Two nipper blades swing 8° each about one pivot, and they need a bearing that also keeps them together as a spare set when they are out of the tool.

Take the middle of the fork as datum. The fork's cheeks stand 6.55 mm to each side. A 7.98 mm screw runs through and clamps them with 6.7 kN. The blades' hubs lie one on the other, each with a 12 H7 bore; their outer faces are 6 mm from the datum and there is 0.04 mm between them. A hard washer, 10 mm bore, 14 mm outside and 0.5 mm thick, closes the set at each end and must not come off in handling. The blades must stay free to turn when the screw is tight.

Each hub presses sideways with about 2.5 kN, in opposite directions, 1.6 million times a year. It is greased only when the set is put together. Make 2,000 a year.

The sleeve has to carry the clamp, so that the hubs do not. Its journal is 12.04 mm long between shoulders and the hubs stack to 11.96 mm, which leaves 0.08 mm of end play. With both washers the set is 13.04 mm thick and slides into the 13.1 mm fork.

At each end a 10.03 mm stub takes a washer with a 0.03 mm press fit. The stubs are 0.48 mm long, just short of the washers' 0.5 mm, so the cheeks press on the washers and through them on the shoulders.

The journal is 11.96 mm across, for 0.04 mm of running play. Each hub loads it with 2,500 / (12 × 6) = 35 MPa, in small swings that wear soft steel. It is therefore 100Cr6, turned, hardened through, and ground on bore, journal, shoulders and stubs. Small chamfers lead in the screw, the hubs and the washers.

The corner between stub and shoulder has a relief in both faces. Without it, grinding leaves a radius of 0.1 mm or more there, which holds the washer off its shoulder, and 0.03 mm at each end already uses up the fork's 0.06 mm of room. The relief is turned before hardening: 0.3 mm wide and 0.2 mm deep in the shoulder, 0.2 mm wide and 0.1 mm deep in the stub, with the depths taken from the ground faces. Its own corners are rounded to 0.1 mm, so that they don't crack in the quench. A groove in the shoulder alone would not do, as the wheel stops at the shoulder and its corner leaves the stub thick at the foot. That corner must be dressed to less than 0.2 mm. Between relief and chamfer the washer grips 0.48 − 0.2 − 0.1 = 0.18 mm of stub; at about 80 MPa and a friction of 0.1 it takes some 45 N to pull off, enough for handling. The 0.36 mm of flat shoulder that is left carries the clamp at about 530 MPa, which hardened steel bears.

The part in CadQuery (millimetres):

```python
"""Hub sleeve."""

import cadquery as cq

LEAD = 0.3  # chamfer at the mouths of fits
PIVOT_D = 8  # H7 through both cheeks
BLADE_T = 12
HUB_BORE = 12  # H7
SLEEVE_D, SLEEVE_L = HUB_BORE - 0.04, BLADE_T + 0.04  # the journal, whose length sets the hubs' end play
THRUST_WASHER = (10, 14, 0.5)  # hard and ground: bore, outside, thickness; pressed on each end of the sleeve, they hold the blades together
STUB_D, STUB_L, STUB_LEAD = THRUST_WASHER[0] + 0.03, THRUST_WASHER[2] - 0.02, 0.1
SHOULDER_RELIEF, STUB_RELIEF = (0.3, 0.2), (0.2, 0.1)  # width and depth, from the ground faces; turned before hardening, clears the wheel's corner
RELIEF_R = 0.1  # in the relief's corners, against quench cracks; as large as the stub's relief is deep


shoulder, end = SLEEVE_L / 2, SLEEVE_L / 2 + STUB_L

# Journal, with a stub for a thrust washer at each end
result = (
    cq.Workplane("XZ")
    .moveTo(PIVOT_D / 2, 0)
    .lineTo(SLEEVE_D / 2, 0)
    .lineTo(SLEEVE_D / 2, shoulder - LEAD)
    .lineTo(SLEEVE_D / 2 - LEAD, shoulder)
    # Grinding relief at the stub's foot, in both faces
    .lineTo(STUB_D / 2 + SHOULDER_RELIEF[0], shoulder)
    .lineTo(STUB_D / 2 + SHOULDER_RELIEF[0], shoulder - SHOULDER_RELIEF[1] + RELIEF_R)
    .tangentArcPoint((-RELIEF_R, -RELIEF_R))
    .lineTo(STUB_D / 2 - STUB_RELIEF[1] + RELIEF_R, shoulder - SHOULDER_RELIEF[1])
    .tangentArcPoint((-RELIEF_R, RELIEF_R))
    .lineTo(STUB_D / 2 - STUB_RELIEF[1], shoulder + STUB_RELIEF[0] - RELIEF_R)
    .tangentArcPoint((RELIEF_R, RELIEF_R))
    # Stub
    .lineTo(STUB_D / 2, end - STUB_LEAD)
    .lineTo(STUB_D / 2 - STUB_LEAD, end)
    .lineTo(PIVOT_D / 2 + LEAD, end)
    .lineTo(PIVOT_D / 2, end - LEAD)
    .close()
    .revolve(360, (0, 0, 0), (0, 1, 0))
    .mirror("XY", union=True)
)
```
